- Two of these hold a linear position sensor alongside a robot's leg tube, 70 mm apart.
- Tube: 63.5 mm outside, aluminium with a 2 mm wall, which must not be drilled.
- Sensor: a plain cylinder, 13 mm across, parallel to the tube with its axis 46 mm from the tube's axis.
- The sensor is slid along to set its zero, and the tube's grip must not loosen while that is done.
- Load: about 10 N along the leg, with shocks at every hop.
- Room: up to 75 mm from the tube's axis on the sensor's side, and 10 mm along the leg.
- Two a year. Screws should be reached from the side.

Both cylinders are parallel, so the clamp is a flat shape, and I cut it by laser from 6 mm aluminium plate. Only the screw holes are drilled and tapped afterwards.

The zero must be set without freeing the tube, so each bore has its own 2 mm slit and its own M3 screw. The tube's slit lies to one side, between the ear that carries the sensor and a 6 mm lug. The sensor's slit opens at the ear's outer end.

Between tube and sensor there are 46 − 31.75 − 6.5 = 7.75 mm. The tube's screw passes there at 35.5 mm from the axis, with over 2 mm of metal on each side. The sensor's screw sits at 58 mm, beyond its bore. The ring is only 2.5 mm thick round the tube, so it bends closed easily. Both screws enter from the same side.

CAD program (build123d, mm):

```python
"""Pot clamp. Tube and potentiometer each have a slit and a screw of their own."""

from collections import namedtuple
from build123d import *

TUBE_D = 63.5
POT_Y = 46
POT_D = 13
CLAMP_T = 6
CLAMP_EAR = (20, 63)
CLAMP_LUG = (6, 40)
CLAMP_SCREW_YS = (35.5, 58)
PITCH = {3: 0.5, 4: 0.7, 5: 0.8, 6: 1}
CLEARANCE = {3: 3.4, 4: 4.5, 5: 5.5, 6: 6.6}
Holes = namedtuple("Holes", "kind d spots way depth through sink", defaults=(True, 0))


def clear(screw, spots, way, depth):
    return Holes("drill", CLEARANCE[screw], spots, way, depth)


def tapped(screw, spots, way, depth, through=False):
    return Holes("tap", screw, spots, way, depth, through)


def facing(spot, way):
    """A place at spot whose z points along way."""
    return Plane(spot, x_dir=(0, 1, 0) if abs(way[0]) > 0.9 else (1, 0, 0), z_dir=way).location


def half_section(*steps):
    """Half of a turned shape, from its corners: (diameter, z) or (diameter, z, chamfer)."""
    spots, outline = [Vector(step[0] / 2, step[1]) for step in steps], []
    for k, (step, spot) in enumerate(zip(steps, spots)):
        neighbours = (spots[k - 1], spots[(k + 1) % len(spots)])
        outline += [spot + (other - spot).normalized() * step[2] for other in neighbours] if len(step) > 2 else [spot]
    return Plane.XZ * Face(Wire.make_polygon(outline))


def drill(*table):
    """Cuts a table of holes into the part in hand. A blind tapped hole is drilled two pitches deeper than its thread."""
    for row in table:
        mouth = [(0, -1), (max(row.sink, row.d), -1)] + ([(row.sink, 0), (row.d, (row.sink - row.d) / 2)] if row.sink else [])
        if row.through:
            end = [(row.d, row.depth + 0.5), (0, row.depth + 0.5)]
        elif row.kind == "drill":
            end = [(row.d, row.depth), (0, row.depth + 0.3 * row.d)]
        else:
            core, deep = (row.d - PITCH[row.d], row.depth + 2 * PITCH[row.d]) if row.kind == "tap" else (row.d - 0.3, row.depth + 0.5)
            end = [(row.d, row.depth), (core, row.depth), (core, deep), (0, deep + 0.3 * core)]
        with Locations(*[facing(spot, row.way) for spot in row.spots]):
            add(Solid.revolve(half_section(*mouth, *end), 360, Axis.Z), mode=Mode.SUBTRACT)


CLAMP_SLIT = 2
CLAMP_HALF = CLAMP_EAR[0] / 2
CLAMP_HOLES = [clear(3, [(CLAMP_HALF + CLAMP_SLIT + CLAMP_LUG[0], CLAMP_SCREW_YS[0], CLAMP_T / 2)], (-1, 0, 0), CLAMP_LUG[0]),
               clear(3, [(CLAMP_HALF, CLAMP_SCREW_YS[1], CLAMP_T / 2)], (-1, 0, 0), CLAMP_HALF - CLAMP_SLIT / 2),
               tapped(3, [(CLAMP_HALF, CLAMP_SCREW_YS[0], CLAMP_T / 2)], (-1, 0, 0), 10),
               tapped(3, [(-CLAMP_HALF, CLAMP_SCREW_YS[1], CLAMP_T / 2)], (1, 0, 0), CLAMP_HALF - CLAMP_SLIT / 2, True)]

with BuildPart() as clamp:
    with BuildSketch() as outline:
        Circle(TUBE_D / 2 + 2.5)
        Rectangle(*CLAMP_EAR, align=(Align.CENTER, Align.MIN))
        Rectangle(CLAMP_HALF + CLAMP_SLIT + CLAMP_LUG[0], CLAMP_LUG[1], align=Align.MIN)
        fillet(outline.vertices().filter_by(lambda v: v.X < 0 < v.Y < TUBE_D * 0.6), 5)
        Circle(TUBE_D / 2, mode=Mode.SUBTRACT)
        with Locations((CLAMP_HALF, 0)):
            Rectangle(CLAMP_SLIT, CLAMP_EAR[1], align=Align.MIN, mode=Mode.SUBTRACT)
        with Locations((0, POT_Y)):
            Circle(POT_D / 2, mode=Mode.SUBTRACT)
            Rectangle(CLAMP_SLIT, CLAMP_EAR[1], align=(Align.CENTER, Align.MIN), mode=Mode.SUBTRACT)
    extrude(amount=CLAMP_T)
    drill(*CLAMP_HOLES)

result = clamp.part
```
